This is the bearing between a door lever's drive sleeve and the metal rose that carries it. The rose has a 20 mm bore that ends 12.3 mm behind its face. At the front is a recess 26.8 mm across and 1 mm deep, its floor rising 1.5 degrees toward the rim. The sleeve's journal is 17.9 mm. Its shoulder, 19.4 mm across, bears on the bush at the level of the rose's face, drawn there by a 14 N washer, and so holds the bush in. The lever's 25 mm hub also turns against that face.

The lever swings 65 degrees each way, 200,000 times. At worst someone pulls 200 N on the grip, 60 mm from the axis, and tips the sleeve. The front edge shows as a ring round the hub and should look dark. Two go in each set: 400,000 a year.

A metal sleeve turning in a metal bore wants a plastic between them, and the visible edge should be dark. Black acetal slides well and needs no finishing, and injection moulding suits 400,000 a year.

It is a tube 11 mm long with a 26.4 mm flange, 1 mm thick, that fills the recess. For a straight pull, outside and bore are both drafted 0.6 degrees the same way, which keeps the wall near 1 mm. The bore narrows to 18.0 mm over its last 2.8 mm, 0.1 mm over the journal.

The seat starts 0.08 mm over the rose's bore, so it grips only in the few millimetres next to the flange. That is enough for assembly, as the sleeve's shoulder traps the flange afterwards. The tipping pull comes on the flange's edge. I expect it to hold for a short pull, but with little margin as a lasting load, and it needs a test.

The model, in CadQuery:

```python
"""Bush. Pressed into the rose, where the sleeve's shoulder traps its flange; seat and bore are drafted the same way, so the wall stays even.

z points out of the door, toward the lever, and is 0 where the tube meets the flange's underside, 1 mm behind the rose's face.
"""

import math
import cadquery as cq

RECESS_DEEP = 1
RECESS_SLOPE = 1.5
BORE_D = 20
JOURNAL_D = 17.9
BUSH_D, BUSH_BORE, BUSH_L, BUSH_LAND, BUSH_FLANGE_D, BUSH_FLANGE_T = BORE_D + 0.08, JOURNAL_D + 0.1, 11, 2.8, 26.4, RECESS_DEEP


def tan(degrees):
    return math.tan(math.radians(degrees))


outer, inner, flange_r = BUSH_D / 2, BUSH_BORE / 2, BUSH_FLANGE_D / 2
bush = (
    cq.Workplane("XZ")
    .polyline([
        (flange_r, BUSH_FLANGE_T),
        (inner + (BUSH_FLANGE_T + BUSH_L - BUSH_LAND) * tan(0.6), BUSH_FLANGE_T),
        (inner, BUSH_LAND - BUSH_L),
        (inner, -BUSH_L),
        (outer - BUSH_L * tan(0.6), -BUSH_L),
        (outer, 0),
        (flange_r, (flange_r - outer) * tan(RECESS_SLOPE)),
    ])
    .close()
    .revolve(360, (0, 0, 0), (0, 1, 0))
)

result = bush
```
